A synchronising rope on an unfolding solar wing has to pass round a panel's edge to reach the hinge. Two bought pulleys lead it, and your part holds them on the panel. Two a year.

Datum is the hinge line, looking along it; x and y in mm.
- The panel is 20 thick. Its edge is at x = -25 and it extends toward -x. Its back face is at y = 34, and screws can come through from the front.
- Pulley centres: (-15, 32) and (4, 50). Each is 17 across and has a 5 bore. Its inner ring clamps against your face, 3.5 from the rope's plane.
- Keep 20 clear of the hinge line.
- Folded, another panel lies above y = 62 where x is below -25.

The rope turns about 90° at each pulley, with 110 N in one run and 20 N in the other. It works once, in vacuum, after a 10 g launch.

Both pulleys must lie in one plane, so they share one flat face. I mill the guide from a block of aluminium 7075-T6, 10 mm thick: a foot on the panel's back and an arm that reaches past the edge.

The foot is 7 mm high and is tapped for two M4 screws at x = -38 and -55. The arm has two M5 threads for the pulleys' screws, 10 mm deep. Its inner side slopes and stays at least 26 mm from the hinge line. Its top is at y = 60.

A 7 mm relief keeps the inside corner off the panel's edge, so the foot seats flat. It also leaves the weakest section, about 5.8 x 10 mm. The rope bends this with some 3.1 N m, or 3100 / 55 = 56 MPa. It also runs 8.5 mm to the side of the section's middle, so its pull of 184 N on the two pulleys bends the section sideways with some 1.5 N m, or 1500 / 96 = 16 MPa. With 3 MPa of plain compression that makes 75 MPa, about a seventh of what the alloy bears.

CAD program (CadQuery, mm):

```python
"""Cable guide. Carries the two pulleys that lead the rope round the panel's edge."""

import cadquery as cq

WING_T = 20
STACK_PITCH = 48
LEAF_L = 62
QUADRANT_ARM = 10
QUADRANT_FOOT = 7
QUADRANT_SCREWS = (38, 55)
GUIDE_AT = ((-15, 32), (4, 50))
GUIDE_SCREW = 5


def outline(points, height):
    """A plate with a closed outline; a point's third number rounds its corner."""
    plate = cq.Workplane("XY").polyline([p[:2] for p in points]).close().extrude(height)
    for p in points:
        if len(p) > 2:
            corner = cq.selectors.NearestToPointSelector((p[0], p[1], height / 2))
            plate = plate.edges("|Z").edges(corner).fillet(p[2])
    return plate


GUIDE_SEAT = STACK_PITCH / 2 + WING_T / 2  # the panel's back, from the hinge line

top = GUIDE_SEAT + QUADRANT_FOOT
guide = outline(
    [
        (-LEAF_L, GUIDE_SEAT),
        (-24, GUIDE_SEAT),
        (-24, 24, 6),
        (-12, 24, 5),
        (13, 49, 6),
        (13, 60, 6),
        (-14, 60, 6),
        (-33, top, 6),
        (-LEAF_L, top, 2),
    ],
    QUADRANT_ARM,
)
relief = cq.Workplane("XY").center(-27.5, GUIDE_SEAT).circle(7 / 2).extrude(QUADRANT_ARM)
guide = guide.cut(relief)  # relief for the panel's corner
guide = (
    guide.faces(">Z")
    .workplane(origin=(0, 0, 0))
    .pushPoints(GUIDE_AT)
    .hole(GUIDE_SCREW)
)
screws = (
    cq.Workplane("XZ", origin=(0, GUIDE_SEAT, QUADRANT_ARM / 2))
    .pushPoints([(-x, 0) for x in QUADRANT_SCREWS])
    .circle(4 / 2)
    .extrude(-QUADRANT_FOOT)
)
guide = guide.cut(screws)

result = guide
```
